Between the two drawers of a steel tool box a cross member must close the gap, carry the front ends of the upper drawer's runners and back up a lock pin. From the box's centre line, its underside and the front face of the end walls' 1.5 mm thick returns: the returns leave 640 mm between them, the end walls stand at 348.5 mm, the lower drawer's top is 131 mm up and the upper drawer's underside 168 mm, and the 9.5 mm pin drops through 13 mm left and 37.5 mm back, pushing forward with 500 N. The runners, 1.5 mm thick with inner faces at 285 mm, have 12 mm high end tabs centred 152.5 mm up, and moving slide parts pass between 257 and 285 mm from 144.5 mm up; 1,500 are needed a year.

The pin's 500 N acts horizontally at mid span, so the metal belongs in a deep horizontal flange. I fold an angle from laser-cut 1.52 mm DC01, to be welded in.

The web is 31 mm high, from 134 to 165 mm, with 3 mm to each drawer, and fits between the returns. The flange is 54 mm deep and runs on behind the returns to 697 mm, so it can be welded to the end walls and doesn't hang on the returns alone. With web and pin hole counted, the section modulus is about 780 mm³, but an angle pushed sideways also bends vertically, and nothing holds it at mid span. That leaves about 640 mm³ in effect: 500 x 697 / 4 / 640 = 136 MPa, taken as simply supported. It is only just under the 140 MPa at which the softest DC01 may yield.

The pin hole is 12.5 mm, so that the pin still drops when several holes in a row are slightly out of line. Slots of 1.7 x 12.2 mm place the runners, and notches 31 mm wide let the slides through with 3 mm below. The slots open into the notches, so they hold the runners in height and outward only: each runner must be pressed outward while it is welded.

The part in FreeCAD (millimetres):

```python
"""Rail. The angle between the drawers. Its flange backs the lock pin, and runs on behind the returns to be welded to the end walls.

The origin is on the box's underside, at the middle of its width and depth: the front face of the returns is at y = -200.98.
"""

import math

import FreeCAD as App
import Part
from FreeCAD import Vector

T, BEND_R = 1.52, 1.5  # 16 gauge, and its inside radius
BEND = T + BEND_R
LENGTH = 700
DEPTH = 405
FRONT = -DEPTH / 2
RETURN = 30  # width of the end walls' returns
OPENING = LENGTH - 2 * RETURN
PAN_H = 75
PAN_PLAY = 3
DRAWER_Z = (168, 56)
SLIDE_H = 27
SLIDE_W = 10
MEMBER_H = 16
SLIDE_X = 285
SLIDE_Z = -15.5
TAB_H = 12
TAB_PLAY = 0.2
HANGER_FOOT, RAIL_FLANGE = 18, 54
PIN_HOLE = 12.5
PIN_X = -13
PIN_Y = FRONT + 39


def runner_slots(y, levels):
    """The slots that place the runners' tabs, and beside them the notches that the slides come out through."""
    tab_x = SLIDE_X + T / 2
    notch_w = SLIDE_W + HANGER_FOOT + PAN_PLAY
    notch_x = SLIDE_X - notch_w / 2
    notch_z = SLIDE_Z - MEMBER_H / 2 - PAN_PLAY + SLIDE_H / 2
    slots = []
    for z in levels:
        for side in (-1, 1):
            for x, dz, w, h in (
                (side * tab_x, SLIDE_Z, T + TAB_PLAY, TAB_H + TAB_PLAY),
                (side * notch_x, notch_z, notch_w, SLIDE_H),
            ):
                corner = Vector(x - w / 2, y - 2 * T, z + dz - h / 2)
                slots.append(Part.makeBox(w, 4 * T, h, corner))
    return slots


low, high, y = DRAWER_Z[1] + PAN_H + PAN_PLAY, DRAWER_Z[0] - PAN_PLAY, FRONT + T


def point(py, pz):
    return Vector(-OPENING / 2, py, pz)


def bend_middle(radius):
    d = radius * math.sqrt(0.5)
    return point(y + BEND - d, low + BEND - d)


outer = Part.Arc(point(y, low + BEND), bend_middle(BEND), point(y + BEND, low))
inner = Part.Arc(point(y + BEND, low + T), bend_middle(BEND_R), point(y + T, low + BEND))
profile = Part.Wire([
    Part.LineSegment(point(y, high), point(y, low + BEND)).toShape(),
    outer.toShape(),
    Part.LineSegment(point(y + BEND, low), point(y + RAIL_FLANGE, low)).toShape(),
    Part.LineSegment(point(y + RAIL_FLANGE, low), point(y + RAIL_FLANGE, low + T)).toShape(),
    Part.LineSegment(point(y + RAIL_FLANGE, low + T), point(y + BEND, low + T)).toShape(),
    inner.toShape(),
    Part.LineSegment(point(y + T, low + BEND), point(y + T, high)).toShape(),
    Part.LineSegment(point(y + T, high), point(y, high)).toShape(),
])
rail = Part.Face(profile).extrude(Vector(OPENING, 0, 0))

flange = Part.makeBox(
    LENGTH - 2 * T, RAIL_FLANGE - BEND - T, T, Vector(-LENGTH / 2 + T, y + BEND + T, low)
)
rail = rail.fuse(flange).removeSplitter()

for slot in runner_slots(y, DRAWER_Z[:1]):
    rail = rail.cut(slot)

pin_hole = Part.makeCylinder(PIN_HOLE / 2, LENGTH, Vector(PIN_X, PIN_Y, 0))
rail = rail.cut(pin_hole)

result = rail.removeSplitter()
Part.show(result)
```
